Seventy-two of these are needed a year, six to a vehicle, to hold a loose plastic fairing in place round an underwater hull. The hull's surface is the datum; it has an M5 thread, 9 mm deep, at each place. The fairing's skin is 4.5 mm thick, and its outer face lies 20.4 to 22.1 mm above a hull of the nominal 324 mm, depending on the place. The hull's tubes come at 321.5 to 326.5 mm, which moves their surface by up to 1.25 mm either way. The places lie in two rings of three, 292 mm apart along the hull. The fairing has a 16 mm hole over each thread.

The fairing weighs about 2 kg in air and feels some 20 N of drag. It is HDPE on an aluminium hull, so it swells and shrinks with temperature more than the hull does, and everything is under sea water. The part has to go in from outside and should not catch weed or lines.

The load is small, so the part is a plain plug that stands on the hull and fills the fairing's hole. Acetal rod turns easily and takes up little water.

It is 14.5 mm across, which leaves 0.75 mm a side for the fairing to move. HDPE moves about 0.13 mm per metre and kelvin more than aluminium, so over the 292 mm between the rings a fairing fitted at 20 °C shrinks 0.6 mm in water at 4 °C, and grows 1.1 mm on a deck in the sun at 50 °C. The pegs allow 1.5 mm in all. A closer fit, with pegs 15.6 mm across, would allow only 0.4 mm, 0.7 mm short. The peg keeps a wall of 2.25 mm round the screw's head. On a 324 mm tube, with the fairing centred, a length of 21 mm enters 3.4 mm of the skin at the hole's middle where the fairing is highest, and stands 0.6 mm proud where it is lowest, at the after ring. But the play also lets the fairing sink 1.1 mm there, as that ring's two lower pegs slant at 45°, and its top peg would then stand 1.7 mm proud. The three pegs of the after ring are therefore faced off by 1.1 mm and chamfered again, which brings this back to 0.6 mm. On the thinnest tube the full length at the forward ring still enters 2.2 mm, or 1.4 mm with the fairing pushed aside. On the thickest the full length would stand 1.9 mm proud, well beyond its chamfer, and could catch a line. For a tube over 324 mm the outer end of all six pegs is therefore faced off by the extra radius too, 1.25 mm at most, and chamfered again. The model shows the full length, for the forward ring on tubes up to 324 mm.

A 5.5 mm hole takes an M5 x 20 screw, whose head sits in a 10 mm counterbore, 12.5 mm above the hull. That gives 7.5 mm of thread and keeps the head 3.5 mm below the plug's end, or 1.15 mm where the end is faced off most, at the after ring on the thickest tube. Both ends are chamfered 0.5 mm, so the peg slips into the fairing's hole.

CAD program (build123d, mm):

```python
"""Fairing peg."""

from build123d import *

PEG_D = 16  # the fairing's hole
PEG_PLAY = 0.75  # a side, for the fairing's swelling and shrinking
PEG_L = 21  # for the forward ring on tubes up to 324; the outer end is faced off by 1.1 for the after ring, and by the extra radius of a larger tube, and chamfered again
PEG_SEAT = 12.5
CLEAR = {2.5: 2.7, 3: 3.4, 4: 4.5, 5: 5.5, 6: 6.6, 8: 9, 10: 11}
CUT = Mode.SUBTRACT


def outline(points, plane=Plane.XZ):
    """A closed sketch; a point with a third number is reached by an arc of that radius, clockwise if positive."""
    with BuildSketch(plane) as sketch:
        with BuildLine():
            for a, b in zip(points, [*points[1:], points[0]]):
                RadiusArc(a[:2], b[:2], b[2]) if len(b) > 2 else Line(a[:2], b)
        make_face()
    return sketch.sketch


def section(outside, inside=None):
    """Half section of a round piece from its outer and inner lines, both front to back."""
    return outline([*outside, *(inside or [(0, outside[0][1]), (0, outside[-1][1])])[::-1]])


def grooves(rings):
    """Half sections of ring grooves: (from radius, to radius, z, width)."""
    with BuildSketch(Plane.XZ) as sketch:
        for r0, r1, z, w in rings:
            with Locations(((r0 + r1) / 2, z + w / 2)):
                Rectangle(abs(r1 - r0), w)
    return sketch.sketch


def bores(sets):
    """The room that drills, taps, reamers and countersinks take out."""
    solids = []
    for h in sets:
        mouth = [(h.sink / 2 + 3, 3), (h.d / 2, (h.d - h.sink) / 2)] if h.sink else [(h.tap / 2, 1), (h.tap / 2, -h.thread), (h.d / 2, -h.thread)] if h.tap else [(h.d / 2, 1)]
        with BuildPart() as tool:
            revolve(outline([(0, mouth[0][1]), *mouth, (h.d / 2, -h.depth), (0, -h.depth - 0.3 * h.d)]), Axis.Z)
        solids += [at * tool.part for at in h.places]
    return solids


PEG_R = PEG_D / 2 - PEG_PLAY
PEG_OUT = [(PEG_R - 0.5, 0), (PEG_R, 0.5), (PEG_R, PEG_L - 0.5), (PEG_R - 0.5, PEG_L)]
PEG_BORE = [(CLEAR[5] / 2, 0), (CLEAR[5] / 2, PEG_SEAT), (5, PEG_SEAT), (5, PEG_L)]
outside = PEG_OUT
inside = PEG_BORE
rings = ()
holes = ()

with BuildPart() as piece:
    revolve(section(outside, inside), Axis.Z)
    if rings:
        revolve(grooves(rings), Axis.Z, mode=CUT)
    if holes:
        add(bores(holes), mode=CUT)

result = piece.part
```
